- Clothes hang from this rail across the wide bay of a wardrobe.
- It lies in two bought holders with open tops, made for the standard oval section, 30 high and 15 wide.
- The holders' back plates face each other 929 mm apart; each cradle reaches 10 mm inward from its plate.
- The rail is lowered in from above, without tools.
- Load: 370 N of clothes, spread along it; sag at most 4 mm.
- Steel or plastic hanger hooks slide along it daily, in a heated bedroom.
- 3,000 a year, one in each wardrobe.

The holders fix the outline, which leaves material, wall and length. Stock steel wardrobe tube with a 1 mm wall has I = 7,065 mm⁴ when its long axis stands upright. Taking the whole length as the span, sag is 5 x 370 x 928³ / (384 x 210,000 x 7,065) = 2.6 mm. The bending stress is 370 x 928 / 8 / 471 = 91 N/mm², well below the 235 at which this steel yields.

The tube is bought chromed, which gives hooks a hard, smooth surface, and sawn to 928 mm. That leaves 1 mm of play between the plates, so it drops in freely. Even pushed against one plate, it still lies 9 mm deep in the other cradle. It needs no holes, since its weight and the cradles keep it in place.

CAD program (CadQuery, mm):

```python
"""Clothes rail."""

import cadquery as cq

T = 18
PITCH = 476  # from upright to upright
BAY = PITCH - T
WIDE_BAY = BAY + PITCH
TUBE_H = 30
TUBE_W = 15
TUBE_WALL = 1
CAST_T = 2.5
TUBE_L = WIDE_BAY - 2 * CAST_T - 1

tube = (
    cq.Workplane("YZ")
    .workplane(offset=-TUBE_L / 2)
    .slot2D(TUBE_H, TUBE_W, 90)
    .slot2D(TUBE_H - 2 * TUBE_WALL, TUBE_W - 2 * TUBE_WALL, 90)
    .extrude(TUBE_L)
)

result = tube
```
